- Carries a sprung suction stem on a small robot's tool flange, square to the flange's axis. Datum: the flange's face and axis, z outward, mm.
- Flange: 19 across, 3 thick. M2 threads at radius 7 on x and y; plain 2.03 holes midway between them.
- Two fixed lugs stand beside the flange, 12.1 from its axis, up to z -0.2. The holder turns ±90° between them.
- A zero mark is cut in the fixed face behind the flange, at z -3.5, from 9.5 to 13.5 off the axis. With the drive at zero, the cup must point straight away from it.
- Stem: guide bush M10 x 1, 19.5 long, clamped by two nuts 14 across flats and 3 thick. The cup's lip is 44 from the flange's axis.
- Holds a 0.1 kg part whose centre is 15 past the lip: about 0.06 N m. Drive stall 0.23 N m.
- Students take the whole tool off and on often. It must return to the same angle, and the angle must be visible.
- 200 a year.

Frequent removal decides the fastening. Two M2 screws run down through the upright lug, between the bush's nuts, into the flange. The tool therefore comes off whole, with the stem still clamped.

A 1 mm recess centres the holder on the flange. Two 2 mm dowels, glued into the holder, set its angle. The flange's holes repeat every quarter turn, so the holder could also go on a quarter turn out. At stall they carry about 0.23 / 0.0099 = 23 N each. A groove in the rim, opposite the cup, shows the right position: with the drive at zero it lines up with the fixed zero mark.

The stem's axis is 12.5 mm above the flange. A nut's corners reach 8.1 mm, which leaves 1.4 mm over the 3 mm base disc. Any higher would only add leverage on the arm. The lug is 6 mm thick and 21 mm wide, to take the screws on both sides of the 10.3 mm bush hole. The base disc is 22 mm across and passes the fixed lugs by about 1.1 mm. The loads are small, so it is a resin print. It is made with the recess facing away from the build plate, on supports at the lug's round end and the disc's back. Made on its base disc, it would have the 19.2 mm face that seats on the flange start in mid-air, 1 mm above the plate.

The model, in build123d:

```python
"""Cup holder. z = 0 is the flange's face; the recess centres it and two dowels clock it."""

import math
from build123d import *

HORN_D = 19
HORN_CIRCLE = 14
HORN_HOLES = [(HORN_CIRCLE / 2 * math.cos(math.radians(a)), HORN_CIRCLE / 2 * math.sin(math.radians(a))) for a in (45, 135, 225, 315)]
PILOT_D, PILOT_DEPTH = HORN_D + 0.2, 1  # the recess that centres the holder on the flange
M2_HOLE, M2_HEAD = 2.4, 4.3
DOWEL_D = 2
GLUE_PLAY = 0.2  # on the diameter of a printed hole
TICK_W, TICK_DEPTH, TICK_L = 0.6, 0.4, 4  # the zero mark, a groove in the rim
FORK_EDGE = 0.7
FLANGE_THREADS = [(HORN_CIRCLE / 2 * a, HORN_CIRCLE / 2 * b) for a, b in ((0, 1), (0, -1), (1, 0), (-1, 0))]  # with plain holes between them
HOLDER_D, HOLDER_T, LUG_T, LUG_W, STEM_HEIGHT = 22, 3, 6, 21, 12.5
TOOL_SCREWS, TOOL_SCREW_SEAT = FLANGE_THREADS[:2], 17.5  # they go down through the lug, between the nuts, so the tool comes off in one piece
TOOL_DOWELS = HORN_HOLES[1:3]
BUSH_D = 10
UP, DOWN = (Align.CENTER, Align.CENTER, Align.MIN), (Align.CENTER, Align.CENTER, Align.MAX)


def at(points, z=0):
    return [(x, y, z) for x, y in points]


def tick():
    """A zero mark in the face z = 0, from the origin along x."""
    with BuildPart() as mark:
        Box(TICK_L, TICK_W, 2 * TICK_DEPTH, align=(Align.MIN, Align.CENTER, Align.CENTER))
    return mark.part


with BuildPart() as holder:
    with Locations((0, 0, HOLDER_T)):
        Cylinder(HOLDER_D / 2, HOLDER_T + PILOT_DEPTH, align=DOWN)
    fillet(holder.faces().sort_by(Axis.Z)[-1].edges(), FORK_EDGE)
    with BuildSketch(Plane.YZ):
        Rectangle(LUG_W, STEM_HEIGHT, align=(Align.CENTER, Align.MIN))
        with Locations((0, STEM_HEIGHT)):
            Circle(LUG_W / 2)
            Circle(BUSH_D / 2 + 0.15, mode=Mode.SUBTRACT)
    extrude(amount=LUG_T / 2, both=True)
    Cylinder(PILOT_D / 2, PILOT_DEPTH, align=DOWN, mode=Mode.SUBTRACT)
    with Locations(*at(TOOL_SCREWS, TOOL_SCREW_SEAT)):
        Cylinder(M2_HOLE / 2, TOOL_SCREW_SEAT, align=DOWN, mode=Mode.SUBTRACT)
        Cylinder(M2_HEAD / 2, LUG_W, align=UP, mode=Mode.SUBTRACT)
    with Locations(*TOOL_DOWELS):
        Cylinder((DOWEL_D + GLUE_PLAY) / 2, HOLDER_T, align=UP, mode=Mode.SUBTRACT)
    add(Pos(HOLDER_D / 2, 0, -PILOT_DEPTH) * Rot(0, -90, 0) * tick(), mode=Mode.SUBTRACT)  # opposite the cup; it lines up with the fixed zero mark when the drive is at zero

result = holder.part
```
